Two small rotating brushes sweep dirt from the skirting into a robot cleaner's path. This is the hub that carries the bristles. Datum: the shaft's axis, floor z 0, mm.
- Shaft, from above: 4.2 square at z 17, tapering by 0.6° a side to 4.03 at its tip, z 9, with a round shoulder above. Two opposite flats have snap beads 0.37 high and 2.4 wide at z 10.6.
- Bristles: three bought nylon tufts, 54 long, roots 3.2 across. Tips should sweep a radius of about 78, with the outer half lying on the floor.
- Underside of the body: z 10, with a bowl 54 across, centred 6 off the shaft; its roof is at z 18 there.
- 170 rpm; 0.04 N m running, 0.2 N m when jammed.
- Hits chair legs; the owner pulls it off by hand to remove hair.
- 120,000 a year.

Because it strikes furniture and must snap on and off by hand, the hub is of TPU. It is moulded over the tufts' roots, 6 mm of each, so nothing has to be glued.

Three arms reach 30 mm from the axis. Each tuft leaves its arm 5.4 mm above the floor and droops by 12°. Its underside meets the floor after about 21 mm, and the rest of its 48 mm lies flat, out to a radius of about 78.

A square socket takes the full 8 mm of the shaft. A jam at 0.2 N m presses on its corners with about 3 × 200 / (4.12² × 8) = 4.4 MPa, 4.12 being the tapered shaft's mean side. Notches in two of its sides take the beads.

The hub is 22 mm across and ends at z 12.5, inside the bowl; only its middle post rises to the shoulder. A small pointed fin stands between two arms.

The part in CadQuery (millimetres):

```python
"""Side brush."""

import math
import cadquery as cq

DRAFT = 0.6
TAPER = 1
BRUSH_HUB_D = 22
BRUSH_ARM_R = 30
BRUSH_ARM_Z = 6
BRUSH_DROOP = 12
TUFT_MOUTH_Z = 5.4
SQUARE = 4.2

BRUSH_SHOULDER = 17
BRUSH_SOCKET = 8.5
BRUSH_BEAD_Z = 10.6


def brush_beads(by):
    """On two flats of the square: the brush snaps over them, and pulls off by hand."""
    corners = [(-0.2, -1.2 - by), (0.3, -0.2 - by), (0.3, 0.2 + by), (-0.2, 0.8 + by)]
    bead = (
        cq.Workplane("XZ")
        .polyline([(SQUARE / 2 + out, BRUSH_BEAD_Z + z) for out, z in corners])
        .close()
        .extrude(1.2 + by, both=True)
    )
    return bead, bead.mirror("YZ")


TUFT_SOCKET_D, TUFT_SOCKET_L = 3.2, 6

r = BRUSH_HUB_D / 2

profile = (
    cq.Sketch()
    .polygon([(0, 2.4), (r - 0.3, 2.6), (r, BRUSH_ARM_Z), (r - 0.15, 12.5), (0, 12.5), (0, 2.4)])
    .vertices(cq.selectors.NearestToPointSelector((r - 0.3, 2.6, 0)))
    .fillet(2.6)
)
hub = (
    cq.Workplane("XZ")
    .placeSketch(profile)
    .revolve(360, (0, 0, 0), (0, 1, 0))
    .rotate((0, 0, 0), (0, 0, 1), 180)
)

arm = (
    cq.Workplane("YZ", origin=(r - 3, 0, BRUSH_ARM_Z))
    .circle(6.6 / 2)
    .extrude(BRUSH_ARM_R - (r - 3), taper=1)
)
for k in range(3):
    hub = hub.union(arm.rotate((0, 0, 0), (0, 0, 1), 120 * k))

pointer = (
    cq.Sketch()
    .polygon([(r - 2, -4), (r + 7, 0), (r - 2, 4), (r - 2, -4)])
    .vertices(">X")
    .fillet(1.2)
)
hub = hub.union(
    cq.Workplane("XY", origin=(0, 0, BRUSH_ARM_Z))
    .placeSketch(pointer)
    .extrude(3)
    .rotate((0, 0, 0), (0, 0, 1), 60)
)

hub = hub.cut(
    cq.Workplane("XY", origin=(0, 0, 13))
    .workplane(invert=True)
    .circle(r - 2.2)
    .extrude(13 - 5.5, taper=1)
)

# A drafted round that is 8.6 across at its tip
post_l = BRUSH_SHOULDER - 5
hub = hub.union(
    cq.Workplane("XY", origin=(0, 0, 5))
    .circle(8.6 / 2 + post_l * math.tan(math.radians(TAPER)))
    .extrude(post_l, taper=TAPER)
)

square = cq.Sketch().rect(SQUARE + 0.05, SQUARE + 0.05).vertices().fillet(0.45)
hub = hub.cut(
    cq.Workplane("XY", origin=(0, 0, BRUSH_SHOULDER))
    .workplane(invert=True)
    .placeSketch(square)
    .extrude(BRUSH_SHOULDER - BRUSH_SOCKET, taper=DRAFT)
)
for bead in brush_beads(0.1):
    hub = hub.cut(bead)

# At the end of a brush's arm, along its tuft
tuft = (
    cq.Workplane("XY", origin=(BRUSH_ARM_R, 0, TUFT_MOUTH_Z))
    .transformed(rotate=(0, 90 + BRUSH_DROOP, 0))
    .workplane(offset=1)
    .circle(TUFT_SOCKET_D / 2)
    .extrude(-(TUFT_SOCKET_L + 1))
)
for k in range(3):
    hub = hub.cut(tuft.rotate((0, 0, 0), (0, 0, 1), 120 * k))

result = hub
```
